This pad cushions a foot, often a child's, on a leg trainer's steel support. The support is a strip 30 mm wide that runs flat under the sole and bends up behind the heel at 45 inside radius; the bend's centre is the datum. The foot is up to 90 wide, and toes may overhang the front. M3 screws come up through the strip 109 ahead of the datum and 13° round the bend, each into a tapped plate 24 wide, 10 long and 3 thick. A strap's clamping plate, 30 long, 16 wide and 2 thick, lies 71 ahead and 1 above the strip. A calf pad meets this one 52° round the bend, and the ankle flexes 3° each way. A crank hub passes 65.8 from the centre line; the strap needs 3 of that. The sole carries 150 N, at times 500. Make 6,000 a year.

Nothing hard may be felt through the sole, yet three steel plates lie under it. The foam is therefore 12 mm thick along the strip, and the plates sit in blind pockets in its back with about 9 mm of unbroken foam above them. The pockets widen toward the back, so the moulded foam releases.

The side walls only guide, and 6 mm is enough. They stand 100 apart, which gives a 90 mm foot 5 on each side, and the outside is 112, within the room beside the crank hub. Outer corners of 30 radius lead the walls into the sole, and the walls flare by 1.5° for an easy entry.

The walls stop about 22 short of the front, where a rounded tongue lies under the toes and lets a longer foot run over. At the heel the pad ends on the line shared with the calf pad. Half of a teardrop slit, bevelled outward, is cut there so the walls can fold when the ankle flexes.

CAD program (build123d, mm):

```python
"""Foot liner."""

import math
from bisect import bisect
from itertools import accumulate
from build123d import *

STRIP_TOP = 205
HEEL_R, HEEL_X = 45, 46
SOLE_SCREW_X = -63
HEEL_SCREW_ANGLE = 13
LEG_ROOM = 100  # between the liners' walls, for the ball of the foot and the lower calf
LINER_T, LINER_R, LINER_FLARE, SEAM_ANGLE, SEAM_GAP = 6, 30, 1.5, 52, 0.3
LINER_HALF = LEG_ROOM / 2 + LINER_T
LINER_SPINE = 2 * (LINER_HALF - LINER_R)
SLIT_R, SLIT_END, SLIT_START, SLIT_BEVEL = 2.6, 23, -30, (LEG_ROOM / 2, LINER_HALF + 1, 9.5)  # the bevel runs outward between two widths, and opens the slit to that radius
FOOT_TRIM = ((-158, -50, 0), (-156, -34, 5), (-136, -30, 4), (-133, 16, 13), (-43, 23, 4))
TONGUE_L, TONGUE_HALF, LINER_END_R = 30, LINER_HALF + 3, 8
SPINE_T = 12  # the liner is twice as thick along the strip, and unbroken toward the leg: 9 of foam lie over every plate
LINER_PLATE, POCKET_PLAY, POCKET_DRAFT = (10, 24, 3), 0.3, 15  # tapped plates are glued into the liner's back and screwed to the strip
FOOT_STRAP, CALF_STRAP = (-71, 50, 72, 0), (-60, 46, 83, -8)  # middle along the liner, width, height over the spine, place of its screw
KEEPER = (30, 16, 2)
STRAP_CLAMPED = 1


def tan(degrees):
    return math.tan(math.radians(degrees))


def polar(radius, degrees):
    return radius * math.cos(math.radians(degrees)), radius * math.sin(math.radians(degrees))


def corner_arc(corners, k):
    """Centre of the arc at corner k, and the unit vectors from it to the arc's start, middle and end."""
    here = Vector(*corners[k][:2])
    back, on = ((Vector(*corners[i % len(corners)][:2]) - here).normalized() for i in (k - 1, k + 1))
    inward, half = (back + on).normalized(), math.acos(back.dot(on)) / 2
    centre = here + inward * (corners[k][2] / math.sin(half))
    return centre, [(back * math.cos(half) - inward).normalized(), -inward, (on * math.cos(half) - inward).normalized()]


def rounded(corners, inset=0):
    """A face through corners (x, y, radius); a convex one may be moved in by inset."""
    spots = []
    for k, corner in enumerate(corners):
        centre, ways = corner_arc(corners, k)
        spots.append([centre + way * (corner[2] - inset) for way in ways])
    edges = []
    for k, corner in enumerate(corners):
        edges += [Edge.make_three_point_arc(*spots[k])] if corner[2] else []
        edges.append(Edge.make_line(spots[k][2], spots[(k + 1) % len(spots)][0]))
    return Face(Wire(edges))


def section(x, y0, y1, z0, z1, n, mid, slope, side):
    """Not used for this pad, whose own section is drawn inside trough()."""
    y, half, edges = (y0 + y1) / 2, (y1 - y0) / 2, []
    for high, power in zip((z1 - mid, z0 - mid), n):
        lean = min(slope * abs(high), 0.6 * half)
        turns = [k * math.pi / 400 for k in range(401)]
        rise = [abs(math.sin(t)) ** (2 / power) if 0 < k < 400 else 0 for k, t in enumerate(turns)]
        fine = [Vector(x, y + (half - lean * r) * math.copysign(abs(math.cos(t)) ** (2 / power), math.cos(t)), mid + high * r) for t, r in zip(turns, rise)]
        run = [0, *accumulate((b - a).length for a, b in zip(fine, fine[1:]))]
        spots = [(bisect(run, s := run[-1] * k / 12) - 1, s) for k in range(1, 12)]
        points = [fine[0], *(fine[i] + (fine[i + 1] - fine[i]) * ((s - run[i]) / (run[i + 1] - run[i])) for i, s in spots), fine[-1]]
        ways = [Vector(0, -lean, way * high).normalized() * (run[-1] / 12) for way in (1, -1)]
        edges.append(Edge.make_spline(points, ways, parameters=list(range(13)), scale=False))
    return Wire([edges[side < 0], Edge.make_line((x, y0, mid), (x, y1, mid))])


FOOT_SEATS = [Pos(SOLE_SCREW_X - HEEL_X, 0, -HEEL_R), Rot(0, -HEEL_SCREW_ANGLE, 0) * Pos(0, 0, -HEEL_R)]
HEEL_SAG = HEEL_R - math.sqrt(HEEL_R ** 2 - (LINER_PLATE[0] / 2) ** 2)  # in the heel's bend the plate stands on its two edges
FOOT_PLATES = [FOOT_SEATS[0], FOOT_SEATS[1] * Pos(0, 0, HEEL_SAG)]
FOOT_ANCHOR, CALF_ANCHOR = (Pos(middle + offset, 0, -HEEL_R) for middle, _, _, offset in (FOOT_STRAP, CALF_STRAP))


def trough(inset, floor):
    """The liner's trough as a solid, its sides and its floor moved in by so much: straight toward -x, and turning round the heel's centre toward +x."""
    def section(top):
        radius, centre = LINER_R - inset, Vector(LINER_SPINE / 2, LINER_R - HEEL_R + floor - inset)
        low, middle, side = (centre + Vector(*polar(radius, angle)) for angle in (-90, -45, -LINER_FLARE))
        with BuildSketch() as half:
            with BuildLine():
                ThreePointArc(low, middle, side)
                Polyline(side, (side.X + (top - side.Y) * tan(LINER_FLARE), top), (0, top), (0, low.Y), low)
            make_face()
            mirror(about=Plane.YZ)
        return Plane.YZ * half.face()

    with BuildPart() as solid:
        extrude(section(2 * HEEL_R), amount=STRIP_TOP, dir=(-1, 0, 0))
        revolve(section(0), Axis((0, 0, 0), (0, -1, 0)), 80)
    return solid.part


def liner_side(trim, seam):
    """All that lies under a liner's rim, seen from the side; the seam runs through the heel's centre and opens into a slit."""
    along, across = Vector(*polar(1, seam - 90)), Vector(*polar(1, seam))
    on_seam = lambda s, back=SEAM_GAP: tuple(along * s - across * back)[:2]
    far = 2 * HEEL_R

    def slit(radius, y):
        with BuildSketch(Plane.XZ.offset(y), mode=Mode.PRIVATE) as drop:
            with BuildLine():
                Polyline(on_seam(SLIT_END, radius), on_seam(SLIT_START, 0), on_seam(SLIT_END, -radius))
                ThreePointArc(on_seam(SLIT_END, -radius), on_seam(SLIT_END + radius, 0), on_seam(SLIT_END, radius))
            make_face()
        return drop.sketch.face()

    inner, outer, radius = SLIT_BEVEL
    with BuildPart() as prism:
        extrude(Plane.XZ * rounded([(trim[0][0], -far, 0), (far, -far, 0), (*on_seam(far), 0), (*on_seam(SLIT_START - 8), 0), *trim[::-1]]), amount=far, both=True)
        loft([slit(*size) for size in ((radius, -far), (radius, -outer), (SLIT_R, -inner), (SLIT_R, inner), (radius, outer), (radius, far))], ruled=True, mode=Mode.SUBTRACT)
    return prism.part


def plate_pocket(seat, plate):
    """The blind pocket in a liner's back for a plate that lies on that seat."""
    length, width, thickness = plate
    with BuildPart() as pocket:
        with BuildSketch(Plane(seat).offset(thickness)):
            RectangleRounded(length + 2 * POCKET_PLAY, width + 2 * POCKET_PLAY, 3)
        extrude(amount=-LINER_T, taper=-POCKET_DRAFT)
    return pocket.part


def liner(trim, seam, plates, anchor):
    with BuildPart() as pad:
        add(trough(0, 0))
        add(trough(LINER_T, SPINE_T), mode=Mode.SUBTRACT)
        add(liner_side(trim, seam), mode=Mode.INTERSECT)
        with BuildSketch(Plane.XZ):  # the free end is rounded toward the back
            with Locations((trim[0][0] + 1, -HEEL_R - 0.1)):
                RectangleRounded(2 * STRIP_TOP, STRIP_TOP, LINER_END_R, align=(Align.MIN, Align.MIN))
        extrude(amount=LINER_HALF + LINER_T, both=True, mode=Mode.INTERSECT)
        add([*(plate_pocket(seat, LINER_PLATE) for seat in plates), plate_pocket(anchor * Pos(0, 0, STRAP_CLAMPED), KEEPER)], mode=Mode.SUBTRACT)
    return pad.part


with BuildPart() as pad:
    add(liner(FOOT_TRIM, SEAM_ANGLE, FOOT_PLATES, FOOT_ANCHOR))
    with BuildSketch():  # the round tongue under the toes
        with Locations((FOOT_TRIM[1][0] - 0.5 + TONGUE_L, 0)):
            Ellipse(TONGUE_L, TONGUE_HALF)
            Rectangle(STRIP_TOP, 2 * TONGUE_HALF, align=(Align.MIN, Align.CENTER))
    extrude(amount=HEEL_R + 1, both=True, mode=Mode.INTERSECT)

result = pad.part
```
